While a gel sets in its tank, a removable dam closes the open end of the casting tray. Between the tank's end wall and the tray there are 8.5 mm, and the dam's plate must squeeze a sponge strip on its face, 174 mm long and 15 mm high, from 5 to 3.5 mm. The tank is 174.6 mm wide inside. Measured from the tank's underside, the dam lands at 6 mm, the tank's rim is at 32 mm and the stored lid lies at 48 mm. Gloved fingers pull it straight up with about 8 N once the gel has set. It meets agarose at 50 °C, and detergent afterwards.

The gap fixes the thickness: 8.5 - 3.5 = 5 mm, a stock acrylic gauge. I laser cut it, since the sponge sticks to the face and no cement touches the cut edges.

It is 174 mm wide, with 0.3 mm a side. At 41.5 mm high its top stands 15.5 mm above the rim, where fingers can take it, and still 0.5 mm under the stored lid. A window of 160 x 15.5 mm turns the top into a 10 mm grip bar. Below it, 16 mm of solid plate backs the whole sponge.

The full 8 N at the bar's middle gives 8 x 160 / 4 = 320 N mm; on a section 5 mm thick and 10 mm deep that is about 4 MPa, which acrylic takes easily. The outer corners are rounded by 1 mm and the window's by 3.

CAD program (build123d, mm):

```python
"""Dam. Wedged between end wall and tray; the bar over its window stands above the rim, for the fingers.

Drawn lying flat: its height runs along Y, and y = 0 is its lower edge, 6 mm above the tank's underside."""

from build123d import *

GEL_W = 170
CHEEK_T = 2
TRAY_W = GEL_W + 2 * CHEEK_T
DAM_T, DAM_H = 5, 41.5
WINDOW_W, WINDOW_H, WINDOW_R, DAM_GRIP_H = 160, 15.5, 3, 10

with BuildPart() as dam:
    with BuildSketch() as face:
        Rectangle(TRAY_W, DAM_H, align=(Align.CENTER, Align.MIN))
        fillet(face.vertices(), 1)
        with Locations((0, DAM_H - DAM_GRIP_H - WINDOW_H / 2)):
            RectangleRounded(WINDOW_W, WINDOW_H, WINDOW_R, mode=Mode.SUBTRACT)
    extrude(amount=DAM_T)

result = dam.part
```
